An orbital shaker's platform circles at 3,000 rpm and would shake its housing with 42 N. This part turns with the crank and cancels that pull. Heights are from the hub flange it sits on; angles are from the side opposite the crank pin, which is at 180°, and count counterclockwise seen from above.

- Provide 430 g mm at 0°.
- Hub: body 12.95 mm across, M2.5 threads in the flange at radius 9.2 mm, 120° and 240°.
- Room: 10.5 mm up to the platform; a gear's rim 22.6 mm from the axis.
- Keep a screwdriver path to the hub's set screw, at 180° and 5 mm high.
- Homing: a 3 mm pin moves in radially at 145°, its axis 1.5 mm high, tip from radius 22.7 to 19.7 mm. It must catch the rotor, which turns slowly clockwise seen from above, and hold it.
- Carry a 3 x 2 mm magnet at radius 17 mm, 180°, read from below.
- One per shaker, 1,000 a year.

The room is shallow, so density counts. Aluminium would need about three times the height. Brass is dense, mills easily and does not short-circuit the magnet's field.

The radius is 22 mm, 0.6 mm short of the gear. One half stands 9.2 mm high, 1.3 mm under the platform; the other is a 2.5 mm disc. The extra 6.7 mm of the tall half gives 2/3 x (22³ - 6.5³) x 6.7 x 0.0085 = 394 g mm. Four 7 mm holes in the thin half add the remaining 36 g mm. The low disc also leaves the set screw in the open.

The home notch is 3.3 mm wide for the 3 mm pin, and its root at 18.4 mm lies beyond the pin's reach, so the flanks do the locating. Beside it, the rim is cut to a flat 21 mm from the axis. The pin slides down this flat, meets the notch's higher flank and drops in.

CAD program (build123d, mm):

```python
"""Counterweight."""

from math import cos, radians, sin
from build123d import *

HUB_D = 13
WEIGHT_R = 22
WEIGHT_DISC = 2.5
WEIGHT_H = 9.2
HOME_ANGLE, HOME_NOTCH_W, HOME_NOTCH_R, HOME_MAGNET = 145, 3.3, 18.4, (-17, 0)
HOME_RAMP_R = 21  # the home pin slides down this flat, the notch's high flank stops the creeping rotor against it, and it drops in
UP, CUT = (Align.CENTER, Align.CENTER, Align.MIN), Mode.SUBTRACT
SIDES = (-1, 1)


def polar(r, angle):
    return r * cos(radians(angle)), r * sin(radians(angle))


WEIGHT_SCREWS = [polar(9.2, 120), polar(9.2, 240)]
LIGHTENING, LIGHTENING_D = [polar(15.3, 180 + i * a) for a in (22, 58) for i in SIDES], 7  # 430 g mm: 305 g of platform, 125 of adapter and plate


def rounds(points, d, z0, z1, mode=Mode.ADD):
    with Locations(*[(x, y, z0) for x, y in points]):
        Cylinder(d / 2, z1 - z0, align=UP, mode=mode)


def holes(points, d, z0, z1):
    rounds(points, d, z0, z1, CUT)


def block(x0, x1, y0, y1, z0, z1, r=0, mode=Mode.ADD, taper=0):
    """A pad or pocket drawn at z0 and extruded to z1."""
    with BuildSketch(Plane.XY.offset(z0)) as plan:
        with Locations(((x0 + x1) / 2, (y0 + y1) / 2)):
            RectangleRounded(abs(x1 - x0), abs(y1 - y0), r) if r else Rectangle(abs(x1 - x0), abs(y1 - y0))
    with BuildPart() as body:
        extrude(plan.sketch, z1 - z0, taper=taper)
    add(body.part, mode=mode)


with BuildPart() as weight:
    rounds([(0, 0)], 2 * WEIGHT_R, 0, WEIGHT_H)
    block(-WEIGHT_R, 0, -WEIGHT_R, WEIGHT_R, WEIGHT_DISC, WEIGHT_H, mode=CUT)
    holes([(0, 0)], HUB_D, 0, WEIGHT_H)
    holes(WEIGHT_SCREWS, 2.9, 0, WEIGHT_DISC)
    holes(LIGHTENING, LIGHTENING_D, 0, WEIGHT_DISC)
    holes([HOME_MAGNET], 3.1, 0, 2)
    with Locations(Rot(0, 0, HOME_ANGLE)):
        block(HOME_NOTCH_R, WEIGHT_R + 3, -HOME_NOTCH_W / 2, HOME_NOTCH_W / 2, 0, WEIGHT_DISC, 1.6, CUT)
        block(HOME_RAMP_R, WEIGHT_R, -WEIGHT_R / 2, 0, 0, WEIGHT_DISC, mode=CUT)

result = weight.part
```
